What bends in our shaft coupling is a pack of four thin plates between two 68 mm flanges, 12,000 plates a year. Please design the plate.

Four bolts pass through the pack on a radius of 27 mm, a quarter turn apart. Two opposite ones belong to the motor's flange, the other two to the ball screw's. At each bolt a bush with a 7.98 mm nose centres the plates, and 11 mm faces clamp them.

The coupling carries 29 N m in both directions, at up to 3,000 rpm. The screw may lean 0.5 degrees, so the plates flex once in every turn for years. Coolant mist gets in. There must be no turning play. Assume that the screw's own bearings take its thrust. The end of the motor shaft, 10 mm across, comes right up to the pack.

Torque runs as a pull from each bolt to the next, along a line 27 / √2 = 19.1 mm from the axis. I put the metal there: a 30 mm bore inside and a shallow hollow outside leave links 8.4 mm wide, with their middle on that line, so the pull does not bend them sideways. If two links do all the work, each carries 760 N, which is 75 MPa over four plates.

Leaning by 0.5 degrees moves a bolt 0.24 mm over about 27 mm of free length. In a 0.3 mm plate that makes roughly 55 MPa of bending; a single plate of 1.2 mm would see four times as much. Hence four thin ones.

The material is 301 spring steel, which stands both the flexing and the coolant. The holes are 8 mm, close on the bushes' noses, and rounded ears of 6 mm radius surround them. A compound die cuts the bore, holes and outline in one stroke, so they stay true to each other.

The model, in OpenSCAD:

```openscad
// Shim.

$fn = 96;

QUARTERS = [0, 90, 180, 270];
COUPLING_BOLT_R = 27;
SHIM_T = 0.3;
SHIM_BORE = 30;
SHIM_EAR = 6;
SHIM_EAR_ARC = 55;
BUSH_SEAT = 8;

// The hollow between two ears is an arc tangent to both, centred outside the shim.
HOLLOW_REACH = COUPLING_BOLT_R / (sin(SHIM_EAR_ARC) - cos(SHIM_EAR_ARC));
HOLLOW_R = HOLLOW_REACH - SHIM_EAR;
HOLLOW_CENTRE_R = HOLLOW_REACH * sin(SHIM_EAR_ARC) * sqrt(2);

ARC_STEPS = 32;
eps = 0.01;

function polar(r, degrees) = r * [cos(degrees), sin(degrees)];

function arc(centre, r, from, to) =
    [for (i = [0 : ARC_STEPS]) centre + polar(r, from + (to - from) * i / ARC_STEPS)];

// An arc without its end points, which the ears already hold.
function inner_arc(centre, r, from, to) =
    [for (i = [1 : ARC_STEPS - 1]) centre + polar(r, from + (to - from) * i / ARC_STEPS)];

module outline() {
    polygon([
        for (a = QUARTERS)
            each concat(
                arc(polar(COUPLING_BOLT_R, a), SHIM_EAR,
                    a - SHIM_EAR_ARC, a + SHIM_EAR_ARC),
                inner_arc(polar(HOLLOW_CENTRE_R, a + 45), HOLLOW_R,
                    a + 180 + SHIM_EAR_ARC, a + 270 - SHIM_EAR_ARC)
            )
    ]);
}

module shim() {
    difference() {
        linear_extrude(SHIM_T)
            outline();
        translate([0, 0, -eps])
            cylinder(h = SHIM_T + 2 * eps, d = SHIM_BORE);
        for (a = QUARTERS)
            rotate([0, 0, a])
                translate([COUPLING_BOLT_R, 0, -eps])
                    cylinder(h = SHIM_T + 2 * eps, d = BUSH_SEAT);
    }
}

shim();
```
